A gearmotor rides on the shaft that it drives, and a lever stops its housing from turning. This part holds the lever's end off a 12 mm steel plate, 150 mm from the shaft's axis. The plate has a tapped M10 hole there. The lever's near face lies 40 mm from the plate; it carries a rubber-metal bush, 25 mm outside and 12 mm long with a 10 mm bore, and only the bush's metal core may be clamped. An M10 screw, tightened to about 25 kN, passes through everything. The motor's peak is 250 N m in either direction, and the yearly need is 24.

The reaction at the bush is 250 / 0.15 = 1,670 N, and it acts 46 mm from the plate, so the foot sees 77 N m. A sleeve of 30 mm diameter with an 11 mm bore carries that at about 30 MPa. Its foot is also wide enough for the 25 kN clamp load to keep the joint shut: it would start to open at about 106 N m.

The last 4 mm is turned down to 16 mm, so the post touches the bush's core and not its rubber or the lever. That ring has an area of only 106 mm², and the screw presses on it with about 236 MPa. Aluminium 6061 would be close to its yield there, so I use C45.

The post is round throughout and 40 mm long, a simple job on the lathe.

The model, in build123d:

```python
"""Torque post."""

from build123d import *

CLEAR = {3: 3.4, 4: 4.5, 5: 5.5, 6: 6.6, 8: 9, 10: 11, 12: 13.5, 16: 17.5}  # ISO 273, medium
TORQUE_OFF = 40
HANGING = (Align.CENTER, Align.CENTER, Align.MAX)


def holes(d, points, depth, plane=Plane.XY):
    """Drills the part in hand from the plane, against its normal. A hole of a thread's size is tapped."""
    with Locations(*[plane.location * Pos(x, y) for x, y in points]):
        Cylinder(d / 2, depth, align=HANGING, mode=Mode.SUBTRACT)


profile = [(CLEAR[10], 0), (30, 0), (30, TORQUE_OFF - 4), (16, TORQUE_OFF - 4), (16, TORQUE_OFF), (CLEAR[10], TORQUE_OFF)]
drilled = ()

with BuildPart() as piece:
    with BuildSketch(Plane.XZ):
        Polygon(*[(d / 2, z) for d, z in profile], align=None)
    revolve(axis=Axis.Z)
    for hole in drilled:
        holes(*hole)

result = piece.part
```
